A 196 g two-wheeled robot needs driving wheels for vinyl floors and short carpet. Its body hangs between them and may swing right round.

Datum: the drive shaft's outer end, measured inward along the axle, in mm.

- Shaft: 5.4 across, with two flats 3.7 apart.
- A hub washer is glued to the wheel's outer face at 0; two hub discs 16 across, which fit the shaft's flats too, are glued to its inner face. A hub screw clamps the washer to the shaft's end. All turn together. Beside the discs, the body begins at 4.1.
- The body and its leads reach 57 from the axle at any angle, and must never touch the floor.
- Overall diameter at most 135.
- Speed: 0.8 m/s at no more than 170 rpm.
- Mass: at most 14 g.
- Stall torque 0.08 N m, shared with the hub discs.
- Falls of 0.7 m onto the rim.
- 4,000 a year.

The body's 57 mm reach sets the size: a 60 mm radius keeps 3 mm under it on vinyl. On carpet the 2.5 mm wide rim sinks into the pile, and beyond 3 mm the body touches. That must be tested; the limit of 135 mm leaves room for up to 7.5 mm more radius. At 0.8 m/s this wheel turns at 127 rpm, well within the limit.

I cut it from 2.5 mm MDF by laser, which leaves 1.6 mm to the body. A solid disc would weigh about 21 g at 0.75 g/cm³, so windows take out nearly half and leave about 12 g. Six spokes, 7 to 8 mm wide, run from a 22 mm hub to a ring 4.5 mm wide. From there each forks into two arms, 5 to 6.3 mm wide, so the rim is held at twelve places. The rim keeps 6.5 mm below the tooth roots. How it takes a fall must be tested.

Sixty teeth, 1.5 mm deep, make the tread; they cost only cutting time. Grip on smooth vinyl is also to be tested.

The shaft hole is drawn 0.04 mm tight on both the round and the flats, for a push fit. Laser cutting scatters by about 0.1 mm, so some wheels will be snug and others slightly free; the hub screw holds them on either way.

The model, in build123d:

```python
"""Wheel. Its inner face is at z = 0 and z points outward along the axle, so the shaft's outer end, the brief's datum, is at z = 2.5."""

import math
from build123d import *

SHEET = 2.5  # thickness of the MDF
TIGHT = 0.04  # of a push fit, which is only to limit the rattle: the shaft's flats and the hub screw do the holding
WHEEL_R = 60
TEETH, TOOTH_DEPTH, GAP_TOP, GAP_FOOT = 60, 1.5, 3.2, 2.6
SPOKES = 6
HUB_R, RING_IN, RING_OUT, RIM_IN = 11, 27, 31.5, 52
SPOKE_AT_HUB, SPOKE_AT_RING = 3.5, 4  # half widths
FORK = [(30.5, 5), (36.3, 8.3), (RIM_IN, 9.8)]  # flank of a forked spoke: along it, across it
SLOT_TIP, SLOT_SHOULDER, SLOT_W, SLOT_END_R = 32.5, 38, 7, 3
RING_LAND, RIM_LAND, LAND_ANGLE = 25.2, 50.2, 19  # a low land stands in the outer edge of each window
SHAFT_D = 5.4
SHAFT_FLATS = 3.7


def polar(radius, angle):
    return radius * math.cos(math.radians(angle)), radius * math.sin(math.radians(angle))


def double_flat(diameter, flats):
    with BuildSketch() as section:
        Circle(diameter / 2)
        Rectangle(flats, diameter + 1, mode=Mode.INTERSECT)
    return section.sketch


def wheel_windows():
    """The inner and the outer window between the spoke along x and the next one."""
    step = 360 / SPOKES
    across = lambda points: [tuple(Vector(x, -y).rotate(Axis.Z, step))[:2] for x, y in reversed(points)]
    land = lambda near, far: [polar(far, (step - LAND_ANGLE) / 2), polar(near, (step - LAND_ANGLE) / 2 + 1), polar(near, (step + LAND_ANGLE) / 2 - 1), polar(far, (step + LAND_ANGLE) / 2)]
    with BuildSketch() as inner:
        flank = [(HUB_R - 2, SPOKE_AT_HUB), (RING_IN, SPOKE_AT_RING)]
        Polygon(*flank, polar(RING_OUT, step / 2), *across(flank), align=None)
        Circle(RING_IN, mode=Mode.INTERSECT)
        Circle(HUB_R, mode=Mode.SUBTRACT)
        Polygon(*reversed(land(RING_LAND + 0.3, RING_IN + 0.5)), align=None, mode=Mode.SUBTRACT)
    with BuildSketch() as outer:
        Polygon(*FORK, polar(WHEEL_R, step / 2), *across(FORK), align=None)
        Circle(RIM_IN, mode=Mode.INTERSECT)
        Circle(RING_OUT, mode=Mode.SUBTRACT)
        fillet(outer.vertices().sort_by_distance((0, 0, 0))[-2:], 1)
        with BuildSketch(mode=Mode.SUBTRACT):
            Polygon(*reversed(land(RIM_LAND - 1, RIM_IN + 1)), align=None)
            Circle(RIM_LAND, mode=Mode.SUBTRACT)
    return inner.sketch + outer.sketch


with BuildSketch() as slot:
    Polygon((SLOT_TIP, 0), (SLOT_SHOULDER, -SLOT_W / 2), (RIM_IN, -SLOT_W / 2), (RIM_IN, SLOT_W / 2), (SLOT_SHOULDER, SLOT_W / 2), align=None)
    fillet(slot.vertices().group_by(Axis.X)[-1], SLOT_END_R)
windows = wheel_windows()
with BuildPart() as wheel:
    with BuildSketch():
        Circle(WHEEL_R)
        with PolarLocations(WHEEL_R, TEETH):  # the tread
            Polygon((-TOOTH_DEPTH, -GAP_FOOT / 2), (0, -GAP_TOP / 2), (0, GAP_TOP / 2), (-TOOTH_DEPTH, GAP_FOOT / 2), align=None, mode=Mode.SUBTRACT)
        with PolarLocations(0, SPOKES):
            add(windows, mode=Mode.SUBTRACT)
            add(slot.sketch, mode=Mode.SUBTRACT)
        add(double_flat(SHAFT_D - TIGHT, SHAFT_FLATS - TIGHT), mode=Mode.SUBTRACT)  # TT motor shaft
    extrude(amount=SHEET)

result = wheel.part
```
